Inside each foam wing of a drone, a slanting spar hands its load to two straight sleeves that lead into the body. This rib makes the link, 364 mm from the aircraft's centre line and square to the span.

Positions are y aft from the nose and z up from the sleeves' axes, in mm:
- front sleeve: 13 across, at y 415, z 0;
- rear sleeve: 11 across, at y 565, z 0;
- spar: 10 across, at y 508, z 0, swept 22° from the rib's normal;
- servo lead, threaded through with its plugs on: 11 x 6 plug, near y 546, z 0.

In a 4 g pull-up the spar pushes the rib up with 124 N. The wing's skin lies at least 19 above and 12 below z 0 between y 400 and 578. The rib is bonded into foam and stays dry. Two per aircraft, 2,000 a year.

The rib is a short beam: the spar pushes up between two sleeves 150 mm apart. The front sleeve takes 47 N of the 124 N, which bends the rib with 47 N x 93 mm = 4.4 N m at the spar.

Plywood, 6 mm thick and laser-cut, glues well to carbon and foam. The rib is 178 mm long and 24 mm high, from z −10 to 14, as the wing has more room above the sleeves than below. At the spar's slot the bending stress is about 10 MPa, low for plywood.

The holes are 0.1 mm larger than the sleeves, for glue. Because the spar crosses at 22°, its hole becomes a slot of 13.3 x 10.1 mm; a round hole would not let it through the thickness. A window of 11.4 x 6.4 mm passes the finished lead and leaves almost 8 mm of wood to the rear sleeve.

The part in CadQuery (millimetres):

```python
"""Spar rib, drawn flat: x runs aft from the nose, y up from the sleeves' axes, and z through the thickness."""

import math
import cadquery as cq

GLUE = 0.1
JOINERS = [(415, 12, 370), (565, 10, 370)]  # the tubes inside the sleeves: y aft, outside diameter, half length
SLEEVE_OVER = 1
SPAR_FROM = (208, 445)
SPAR_SWEEP = 22
SPAR_D = 10
THICK_PLY = 6
RIB_Y0 = 400
RIB_Y1 = 578
RIB_Z0 = -10
RIB_Z1 = 14
SPAR_RIB_X, SPAR_RIB_LEAD = 364, 546  # the rib's distance from the centre line, and the servo lead's place aft of the nose
PLUG_W = 11
PLUG_H = 6
PLUG_WINDOW = (PLUG_W + 0.4, PLUG_H + 0.4)  # so that the finished servo lead passes with its plugs on


def make_rib(x, thick):
    """A rib at x along the span: holes for both sleeves, and a slot for the spar, which crosses it aslant."""
    sweep_back = math.radians(SPAR_SWEEP)
    rib = (
        cq.Workplane("XY")
        .moveTo((RIB_Y0 + RIB_Y1) / 2, (RIB_Z0 + RIB_Z1) / 2)
        .rect(RIB_Y1 - RIB_Y0, RIB_Z1 - RIB_Z0)
        .extrude(thick)
        .edges("|Z")
        .fillet(2)
    )
    for y, d, _ in JOINERS:
        rib = rib.moveTo(y, 0).circle((d + SLEEVE_OVER + GLUE) / 2).cutBlind(thick)
    return (
        rib.moveTo(SPAR_FROM[1] + (x - SPAR_FROM[0]) * math.tan(sweep_back), 0)
        .slot2D(SPAR_D / math.cos(sweep_back) + thick * math.tan(sweep_back) + GLUE, SPAR_D + GLUE)
        .cutBlind(thick)
    )


def make_spar_rib():
    return (
        make_rib(SPAR_RIB_X, THICK_PLY)
        .moveTo(SPAR_RIB_LEAD, 0)
        .rect(*PLUG_WINDOW)
        .cutBlind(THICK_PLY)
    )


result = make_spar_rib()
```
